A robot's turntable motor stands beside the turning axis, and this gear passes its torque to the hollow input of a reducer. Heights count from the input's end face. The input is 150 mm across with a 100 mm bore, and has six M8 threads on a 125 mm circle. A fixed 90 mm cable sleeve passes through its middle. The motor's pinion has 24 teeth of module 2.5, stands 235 mm off the axis and spans -6 to +24 mm. The oil-filled room is 243 mm in radius and runs from -15 to +38 mm. Torque on the gear peaks at 360 N m in both directions; 1,500 are needed a year.

The centre distance fixes the tooth count: 2 × 235 / 2.5 - 24 = 164. At a pitch radius of 205 mm, 360 N m is only 1.8 kN on the teeth, so a 25 mm face is enough, and the 30 mm pinion overlaps it on both sides.

The blank is cut from 16MnCr5 plate, hobbed and case-hardened. The pilot is ground first, and the flanks are then ground true to it. A 4 mm deep recess of 150 mm centres the gear on the input. Six M8 clamp it: 6 × 25 kN × 0.12 × 62.5 mm = 1,125 N m by friction, so the screws see no shear.

Six 80 mm windows take out 5.9 kg. They leave 55 mm webs between them and 27 mm of rim under the tooth roots. Six 6.6 mm holes hold the blank on the mill's table.

The model, in FreeCAD:

```python
"""Centre gear. Its underside is z = 0, which lies 4 mm below the input's end face."""

import math
import FreeCAD as App
import Part
from FreeCAD import Vector

LEAD_IN = 0.8
CLEARANCE = 9  # for the M8 screws
FIXTURE_HOLE = 6.6
SUN, HOLLOW = 150, 100  # diameters of the input's spigot and of the hollow shaft
PILOT = 4  # depth of a spigot in its recess
MODULE, TEETH, HIGH = 2.5, 164, 25
THINNED = 0.1  # each tooth, for play
TIP = MODULE * (TEETH / 2 + 1)


def polar(r, angle, z=0):
    return Vector(r * math.cos(math.radians(angle)), r * math.sin(math.radians(angle)), z)


def circle_of(d, count, first=0):
    return [polar(d / 2, first + 360 * k / count) for k in range(count)]


def teeth():
    """A gear blank with 20 degree involute teeth, one of them on +x."""
    m, angle = MODULE, math.radians(20)
    pitch = m * TEETH / 2
    base, root, step = pitch * math.cos(angle), pitch - 1.25 * m, 360 / TEETH
    thick = m * math.pi / 2 - THINNED

    def involute(a):
        return math.tan(a) - a

    def half(r):
        return math.degrees(thick / (2 * pitch) + involute(angle) - involute(math.acos(min(1, base / r))))

    start = math.hypot(base, pitch * math.sin(angle) - m / math.sin(angle))  # where the hob's straight flank ends
    land = step / 2 - math.degrees(0.15 * m / pitch)
    radii = [start + (TIP - start) * share for share in (0, 0.08, 0.28, 0.6, 1)]
    edges = []
    for k in range(TEETH):
        def point(r, a):
            return polar(r, k * step + a)

        def flank(side):
            curve = Part.BSplineCurve()
            curve.interpolate([point(r, side * half(r)) for r in radii])
            return curve.toShape()

        def fillet(side):
            curve = Part.BezierCurve()
            curve.setPoles([
                point(start, side * half(start)),
                point(root, side * min(half(root), 0.98 * land)),
                point(root, side * land),
            ])
            return curve.toShape()

        edges += [fillet(-1), flank(-1)]
        edges.append(Part.Arc(*[point(TIP, side * half(TIP)) for side in (-1, 0, 1)]).toShape())
        edges += [flank(1), fillet(1)]
        edges.append(Part.LineSegment(point(root, land), point(root, step - land)).toShape())
    return Part.Face(Part.Wire(edges)).extrude(Vector(0, 0, HIGH))


def drilled(d, places):
    """Cylinders through the whole gear."""
    return [Part.makeCylinder(d / 2, HIGH, at) for at in places]


gear = teeth()
gear = gear.cut(Part.makeCylinder(HOLLOW / 2, HIGH))

# windows
gear = gear.cut(drilled(80, circle_of(270, 6)))

# recess for the input's spigot, with its lead-in
gear = gear.cut(Part.makeCylinder(SUN / 2, PILOT))
gear = gear.cut(Part.makeCone(SUN / 2 + LEAD_IN, SUN / 2, LEAD_IN))

# screw holes and fixture holes
gear = gear.cut(drilled(CLEARANCE, circle_of(125, 6)) + drilled(FIXTURE_HOLE, circle_of(330, 6, 30)))

result = gear
Part.show(result)
```
